- Passes the drive for a welding robot's tool flange from a cross shaft to a bevel pinion.
- Mating gear: module 1, 75 teeth, 7 mm wide; centre distance 55.5 mm.
- Datum: the side of the mating gear nearest the bevel pinion's head.
- Pinion shaft: 12.02 mm seat with a 4 mm key. A 17×26×5 bearing ends 1 mm before the datum, and its inner ring is 19.9 mm across. The seat ends 8 mm beyond the datum.
- Room: 41 mm across.
- Torque on this shaft: 4.3 N m rated, 7.2 peak, reversing.
- Play: at most 1.5 minutes at the flange, which turns 2.78 times slower.
- In grease. One per robot, 4,000 yearly.

Centre distance and module leave 36 teeth, 38 mm over the tips, in the 41 mm room. A width of 8 mm covers the mate's 7 mm.

Play is the hard demand. The teeth are hobbed, case-hardened and then ground, with only 0.01 mm taken off their thickness. If the mate is made the same way, 0.02 mm at 18 mm radius, divided by 2.78, is 1.4 minutes at the flange. Flanks left as hardened could not be relied on for that.

The bore presses onto its seat with 0.02 mm interference, so the key adds no play of its own. A 1 mm hub, 19.5 mm across, rests on the bearing's inner ring and stays off the outer one.

At peak the teeth carry 7.2/0.018 = 400 N, roughly 150 MPa at the root, which suits 16MnCr5.

The model, in build123d:

```python
"""J6 gear. z = 0 is at the end of the shaft's seat, 8 mm beyond the brief's datum, and z points back to the bearing."""

import math
from typing import NamedTuple
from build123d import *

UP = (0, 0, 1)


class Gear(NamedTuple):
    module: float
    teeth: int
    width: float
    bore: float
    hub_d: float
    hub: float
    backlash: float = 0.06  # of the module, off its teeth


EDGE = 0.5
GROUND_BACKLASH = 0.01  # of the module, off teeth that are ground or lapped after hardening
PRESSURE = math.radians(20)
PITCH = {3: 0.5, 4: 0.7, 5: 0.8, 6: 1, 8: 1.25, 10: 1.5, 12: 1.75, 16: 2}
KEY = {8: (2, 1), 9: (3, 1.4), 11: (4, 1.8), 12: (4, 1.8), 16: (5, 2.3), 22: (6, 2.8)}  # DIN 6885: width, depth in the hub
J6_GEAR = Gear(1, 36, 8, 12, 19.5, 1, GROUND_BACKLASH)


def ring(bore, outside, z0, z1):
    return [(bore / 2, z0), (outside / 2, z0), (outside / 2, z1), (bore / 2, z1)]


def half_section(profile, edge=EDGE):
    """A turned piece's section from (radius, height), anticlockwise. A third number rounds that corner, 0 keeps it sharp; other outer corners are chamfered."""
    with BuildSketch(mode=Mode.PRIVATE) as sketch:
        Polygon(*[p[:2] for p in profile], align=None)
        for before, corner, after in zip(profile[-1:] + profile, profile, profile[1:] + profile[:1]):
            come, go = Vector(corner[:2]) - Vector(before[:2]), Vector(after[:2]) - Vector(corner[:2])
            vertex = sketch.vertices().sort_by_distance((*corner[:2], 0))[0]
            if len(corner) > 2:
                if corner[2]:
                    fillet(vertex, corner[2])
            elif edge and corner[0] and come.cross(go).Z > 0:
                chamfer(vertex, min(edge, come.length / 3, go.length / 3))
    return sketch.face()


def spun(profile, edge=0):
    return Solid.revolve(Plane.XZ * half_section(profile, edge), 360, Axis.Z)


def turn(profile, edge=EDGE):
    revolve(Plane.XZ * half_section(profile, edge), Axis.Z)


def drilled(holes):
    """The drill that goes first: its diameter and full-diameter depth."""
    if holes.kind == "tap":
        return round(holes.d - PITCH[holes.d] + 0.01, 1), holes.depth + 2 * PITCH[holes.d]
    return (holes.d - (0.2 if holes.d < 13 else 0.5), holes.depth + 1) if holes.kind == "ream" else (holes.d, holes.depth)


def drill(table):
    cutters = []
    for holes in table.values():
        d, depth = drilled(holes)
        steps = [*([holes.sink] if holes.sink else []), *([(holes.d, holes.depth)] if d < holes.d else []), (d, depth)]
        wall = [p for (size, end), (_, start) in zip(steps, [(0, 0), *steps]) for p in ((size / 2, -start), (size / 2, -end))]
        tip = d / 2 / math.tan(math.radians(118 if holes.kind == "jig drill" else 140) / 2)
        cutter = spun([(0, 0), *wall, (0, -depth - tip)][::-1])
        cutters += [place * cutter for place in holes.places]
    if cutters:
        add(cutters, mode=Mode.SUBTRACT, clean=False)


def key_block(shaft, z0, z1, proud):
    """A key on a shaft, or its way in a hub."""
    width = KEY[shaft][0]
    return Solid.make_box(shaft / 2 + proud, width, z1 - z0, Plane((0, -width / 2, z0)))


def keyway(shaft, z0, z1):
    add(key_block(shaft, z0, z1, KEY[shaft][1]), mode=Mode.SUBTRACT)


def half_tooth(count, radius, thickness):
    """Half the angle of an involute tooth of 20 degrees, in degrees. The radius, and the thickness at the pitch circle, are in modules."""
    roll = math.acos(min(count / 2 * math.cos(PRESSURE) / radius, 1))
    return math.degrees(thickness / count + math.tan(PRESSURE) - PRESSURE - math.tan(roll) + roll)


def teeth(gear):
    """A spur gear's teeth, one of them centred on x."""
    pitch_r = gear.module * gear.teeth / 2
    root_r, tip_r = pitch_r - 1.25 * gear.module, pitch_r + gear.module
    foot_r = max(pitch_r * math.cos(PRESSURE), root_r)

    def flank(r, k, way):
        return Vector(r, 0).rotate(Axis.Z, 360 * k / gear.teeth + way * half_tooth(gear.teeth, r / gear.module, math.pi / 2 - gear.backlash))

    edges = []
    for k in range(gear.teeth):
        for way in (-1, 1):
            edges.append(Edge.make_three_point_arc(*(flank(r, k, way) for r in (foot_r, pitch_r, tip_r))))
            if foot_r > root_r:
                edges.append(Edge.make_line(flank(root_r, k, way), flank(foot_r, k, way)))
        edges += [Edge.make_line(flank(tip_r, k, -1), flank(tip_r, k, 1)), Edge.make_line(flank(root_r, k, 1), flank(root_r, k + 1, -1))]
    return Face(Wire(edges))


gear = J6_GEAR
holes = None

with BuildPart() as wheel:
    extrude(teeth(gear), gear.width, dir=UP)
    Hole(gear.hub_d / 2 - EDGE - 0.1)
    turn(ring(gear.bore, gear.hub_d, 0, gear.width + gear.hub), 0.3)
    if holes:
        drill(holes)
    else:
        keyway(gear.bore, 0, gear.width + gear.hub)

result = wheel.part
```
